Carries the sweeping roller of a floor robot and lets it follow the floor. Datum: roller's axis at the robot's centre plane, y rearward, z up; mm.

- Roller: 40 diameter, x −81 to 82.5, 1,500 rpm.
- Its +x end runs in a 688 bearing (16 × 5) at x 83.5 to 88.5. Its −x end sits in a 12 square block that drops out downward for cleaning.
- Motor: 27.7 diameter, axis (y −30, z 27), face at x 83, two M2.5 screws 16 apart. Belt outside, pulling 15 N.
- Pivot sockets 5.3 wide at (38, 12), x ±(86 to 90.5). Swing 2.5° down, 9° up.
- The chassis floor, z 2.5 ahead of y −37.5, stops the drop.
- Dirt leaves through a passage 70 × 15, z 10 to 25, ending at y 28 in a rubber bellows.
- A guard clips on from below at z −13, over ledges at x ±55, y ±26, z −6.
- 100,000 a year.

Motor, bearing and pivots must stay in line while the frame swings, so they share one moulding. Glass-filled nylon keeps the belt's centre distance under its 15 N pull and bears the motor's heat.

Two cheeks 2.5 mm thick are joined by a 2 mm hood of radius 21.5, which leaves 1.5 mm round the roller. The passage grows out of the hood's rear, and the bellows slips over its end.

The pivots are 5 mm trunnions moulded on the cheeks, so no pins are needed. Crush ribs in the bearing seat take up moulding tolerance. The −x cheek has a window open downward for the end block.

The motor bears on two lands without draft, because a tilted face would lean its shaft and walk the belt off. A foot on each cheek reaches y −44 and lands on the chassis at 2.5° of drop.

Side cores form both cheeks and the passage.

The part in FreeCAD (millimetres):

```python
"""Roller frame, drawn about the robot's centre on the floor: the roller's axis, the brief's datum, lies at y -14, z 20."""

import math
import FreeCAD as App
import Part
from FreeCAD import Vector

DRAFT = 0.5
THIN = 2
TIGHT = 0.09
RIB = 1.4
FLUTE = 0.5
SIDES = (1, -1)
FLOOR_TOP = 22.5
ROLLER = (-14, 20)
FRAME_X = (83, 85.5)
FRAME_Z = 7
FRAME_PIVOT = (24, 32)
TRUNNION_D = 5
FRAME_DROP = 2.5
FRAME_LUG_Y = -58
ROLLER_MOTOR_PITCH = 16
HOOD_R, ROLLER_MOTOR, ROLLER_PLATE_R = 21.5, (-44, 47), 14.5
THROAT_X, THROAT_Z, THROAT_END = 35, (30, 45), 14
LATCH_X, LATCH_W, LEDGE_Z, GUARD_Y = 55, 12, 14, (-40, 12)
SADDLE_X = (86, 92)

WAYS = {"X": Vector(1, 0, 0), "Y": Vector(0, 1, 0), "Z": Vector(0, 0, 1)}
TURNS = {
    "X": App.Rotation(Vector(1, 1, 1), 120),
    "Y": App.Rotation(Vector(1, 0, 0), 90),
    "Z": App.Rotation(),
}


def polar(radius, angle, centre=(0, 0)):
    return (centre[0] + radius * math.cos(math.radians(angle)),
            centre[1] + radius * math.sin(math.radians(angle)))


def swung(point, pivot, angle):
    start = math.degrees(math.atan2(point[1] - pivot[1], point[0] - pivot[0]))
    return polar(math.dist(point, pivot), start + angle, pivot)


def lean(height, slope=DRAFT):
    return height * math.tan(math.radians(slope))


def line(a, b):
    return Part.LineSegment(Vector(a[0], a[1], 0), Vector(b[0], b[1], 0)).toShape()


def arc(centre, radius, start, sweep):
    points = [polar(radius, start + sweep * t, centre) for t in (0, 0.5, 1)]
    return Part.Arc(*[Vector(p[0], p[1], 0) for p in points]).toShape()


def poly(*corners):
    return Part.makePolygon([Vector(c[0], c[1], 0) for c in corners + corners[:1]])


def hull(*circles):
    """The band round circles (centre, radius), listed counterclockwise."""
    ways = [math.degrees(math.atan2(q[1] - p[1], q[0] - p[0]) - math.acos((a - b) / math.dist(p, q)))
            for (p, a), (q, b) in zip(circles, circles[1:] + circles[:1])]
    edges = []
    for k, (centre, radius) in enumerate(circles):
        after, after_radius = circles[(k + 1) % len(circles)]
        edges.append(arc(centre, radius, ways[k - 1], (ways[k] - ways[k - 1]) % 360))
        edges.append(line(polar(radius, ways[k], centre), polar(after_radius, ways[k], after)))
    return Part.Wire(edges)


def rect(x0, x1, y0, y1, radius=0):
    if radius:
        x0, x1, y0, y1 = x0 + radius, x1 - radius, y0 + radius, y1 - radius
    corners = ((x0, y0), (x1, y0), (x1, y1), (x0, y1))
    return hull(*[(c, radius) for c in corners]) if radius else poly(*corners)


def placed(profile, along, axis):
    """A profile set across an axis. Profiles are drawn in (y, z), (x, z) or (x, y)."""
    return profile.transformed(App.Placement(WAYS[axis] * along, TURNS[axis]).toMatrix())


def plate(profile, start, end, axis="Z"):
    return Part.Face(placed(profile, start, axis)).extrude(WAYS[axis] * (end - start))


def tapered(x0, x1, y0, y1, start, end, axis="Z", slope=DRAFT, radius=0):
    """A rectangle extruded along an axis, narrowing by the draft."""
    inset = lean(abs(end - start), slope)
    near = rect(x0, x1, y0, y1, radius)
    far = rect(x0 + inset, x1 - inset, y0 + inset, y1 - inset, radius - inset if radius else 0)
    return Part.makeLoft([placed(near, start, axis), placed(far, end, axis)], True, True)


def seat(diameter, centre, mouth, floor):
    """Press seat, sunk along -x: a drafted bore with six straight crush ribs, and a lead-in."""
    radius, depth = diameter / 2, mouth - floor
    base, down = Vector(mouth, *centre), Vector(-1, 0, 0)
    y, z = centre[0] + radius - 1, centre[1]
    near, far = RIB / 2, RIB / 2 + lean(depth, 1)
    rib = Part.Face(Part.makePolygon([
        Vector(mouth, y, z - near), Vector(mouth, y, z + near),
        Vector(floor, y, z + far), Vector(floor, y, z - far),
        Vector(mouth, y, z - near),
    ])).extrude(Vector(0, 2, 0))
    flutes = Part.makeCone(radius + FLUTE, radius + FLUTE - lean(depth, 1), depth, base, down)
    for k in range(6):
        flutes = flutes.cut(rib.rotated(base, Vector(1, 0, 0), 60 * k + 30))
    # the seams of the bore and the lead-in lie between the ribs
    bore = Part.makeCylinder(radius, depth, base, down).rotated(base, down, 30)
    lead_in = Part.makeCone(radius + 0.3, radius + 0.3 - lean(0.5, 40), 0.5, base, down).rotated(base, down, 30)
    return [flutes, bore, lead_in]


ROLLER_MOTOR_SCREWS = [polar(s * ROLLER_MOTOR_PITCH / 2, 45, ROLLER_MOTOR) for s in SIDES]


def hood(radius, foot):
    """A round top on walls that lean out by 1 degree."""
    right, left = polar(radius, 1, ROLLER), polar(radius, 179, ROLLER)
    spread = lean(right[1] - foot, 1)
    right_foot, left_foot = (right[0] + spread, foot), (left[0] - spread, foot)
    return Part.Wire([
        arc(ROLLER, radius, 1, 178),
        line(left, left_foot),
        line(left_foot, right_foot),
        line(right_foot, right),
    ])


(y, z), (inner, outer) = ROLLER, FRAME_X
top = inner + lean(70, 0.6)
between_cheeks = poly((inner, 0), (inner, FLOOR_TOP), (top, FLOOR_TOP + 70),
                      (-top, FLOOR_TOP + 70), (-inner, FLOOR_TOP), (-inner, 0))

toe, heel = [swung((along, FLOOR_TOP), FRAME_PIVOT, -FRAME_DROP) for along in (FRAME_LUG_Y, y)]
cheek = [
    hull((FRAME_PIVOT, 4.5), ((y + 15, z + 10), 7)),
    poly(toe, heel, (heel[0], toe[1] + 5), (toe[0], toe[1] + 5)),
]
motor_plate = [
    hull((ROLLER_MOTOR, ROLLER_PLATE_R), ((y - 12, z + 13), 10)),
    rect(-54, ROLLER_MOTOR[0] + 10, toe[1] + 1, ROLLER_MOTOR[1] - 5),
]
plates = [plate(p, inner, outer, "X") for p in cheek + motor_plate]
plates += [plate(p, -inner, -outer, "X") for p in cheek]
frame = plates[0].multiFuse(plates[1:]).removeSplitter()

lands = sorted(screw[0] + way * 2.4 for screw in ROLLER_MOTOR_SCREWS for way in SIDES)  # the motor bears on two lands without draft
for start, end in ((-70, lands[0]), lands[1:3], (lands[3], 40)):
    frame = frame.cut(plate(between_cheeks, start, end, "Y"))

pads = [
    plate(hood(HOOD_R + THIN, FRAME_Z), -outer, outer, "X"),
    plate(rect(-THROAT_X - THIN, THROAT_X + THIN, THROAT_Z[0] - THIN, THROAT_Z[1] + THIN, 5), y, THROAT_END, "Y"),
]
for s in SIDES:
    pads.append(tapered(s * LATCH_X - LATCH_W, s * LATCH_X + LATCH_W, *GUARD_Y, FRAME_Z, LEDGE_Z))
frame = frame.multiFuse(pads).removeSplitter()

cavity = plate(hood(HOOD_R, 0), -outer, outer, "X")
cavity = cavity.common(tapered(-inner - 0.4, inner + 0.4, -60, 40, 0, 45))
frame = frame.cut(cavity)
frame = frame.cut(tapered(-THROAT_X, THROAT_X, *THROAT_Z, THROAT_END, y + 2, "Y", 0.7, 3))

length = SADDLE_X[1] - outer
bosses = [Part.makeCone(TRUNNION_D / 2, TRUNNION_D / 2 - lean(length), length,
                        Vector(side * outer, *FRAME_PIVOT), Vector(side, 0, 0)) for side in SIDES]
bosses.append(Part.makeCylinder(20.6 / 2, inner + 5.5 - outer, Vector(outer, *ROLLER), Vector(1, 0, 0)))
frame = frame.multiFuse(bosses).removeSplitter()

for tool in seat(16 - TIGHT, ROLLER, inner + 5.5, inner):  # 688 bearing
    frame = frame.cut(tool)
for diameter, centre in [(10.2, ROLLER_MOTOR)] + [(2.8, screw) for screw in ROLLER_MOTOR_SCREWS]:
    frame = frame.cut(Part.makeCylinder(diameter / 2, outer - inner + 0.5, Vector(inner - 0.5, *centre), Vector(1, 0, 0)))
frame = frame.cut(plate(rect(y - 6.1, y + 6.1, 0, z + 6.1), -inner + 1, -outer, "X"))

result = frame.removeSplitter()
Part.show(result)
```
